At each end of its stroke a small air slide arrives with 0.3 J while its pistons still push with up to 402 N. This piece has to absorb that within 1.8 mm, after which the stud that strikes it lands on metal. It stands in a steel cup, 7.8 mm in bore and 12.2 mm deep, and projects 1.8 mm; the stud's flat nose is 8.7 mm across. It must stay in the cup unaided, yet come out when pushed from behind with a 2 mm pin. It works in dry indoor air, with 4,000 needed a year for new slides.

The work to take is 0.3 J + 402 N × 1.8 mm = 1.02 J, a mean force of 570 N. The whole length should share the strain, so the buffer is a solid plug that stands on the cup's floor: 14 mm long, which makes 1.8 mm only 13%. Polyurethane of 74 Shore D should take about 1.2 J in that travel; this is an estimate to be tested.

Squeezed, the plug needs room to bulge. It is 7.2 mm across at the ends, and its 579 mm³ just fit into the cup's 583.

It is injection moulded in TPU and parted across the middle, with 0.5 degrees of draft both ways, so it fits either way round. Three narrow ribs at mid-length reach 8 mm and grip the bore lightly, so a pin can still push it out. The ends are rounded to 0.5 mm.

CAD program (FreeCAD, mm):

```python
"""Buffer. Its origin lies in its middle; it fits either way round."""

from math import radians, tan

import FreeCAD as App
import Part
from FreeCAD import Vector

BUFFER_D = 7.2
BUFFER_R = 0.5
BUFFER_L, BUFFER_DRAFT = 14, 0.5  # it stands on its cup's floor, and gives over its whole length
GRIP_D, GRIP_L, GRIP_LEAD, GRIP_ARC, GRIP_COUNT = 8, 1.5, 1, 10, 3  # narrow ribs hold it in the cup with about 30 N

ORIGIN, AXIS = Vector(0, 0, 0), Vector(0, 0, 1)

half, grip = BUFFER_L / 2, GRIP_L / 2
middle_r = BUFFER_D / 2 + half * tan(radians(BUFFER_DRAFT))
lower = Part.makeCone(BUFFER_D / 2, middle_r, half, Vector(0, 0, -half))
upper = Part.makeCone(middle_r, BUFFER_D / 2, half)
buffer = lower.fuse(upper).removeSplitter().Solids[0]
ends = [e for e in buffer.Edges if abs(e.CenterOfMass.z) > half - 0.01]
buffer = buffer.makeFillet(BUFFER_R, ends)

section = [(BUFFER_D / 2, -grip - GRIP_LEAD), (GRIP_D / 2, -grip), (GRIP_D / 2, grip), (BUFFER_D / 2, grip + GRIP_LEAD)]
points = [Vector(x, 0, z) for x, z in section]
rib = Part.Face(Part.makePolygon(points + points[:1])).revolve(ORIGIN, AXIS, GRIP_ARC)
ribs = [rib.rotated(ORIGIN, AXIS, GRIP_ARC + i * 360 / GRIP_COUNT) for i in range(GRIP_COUNT)]

result = buffer.multiFuse(ribs).removeSplitter()
Part.show(result)
```
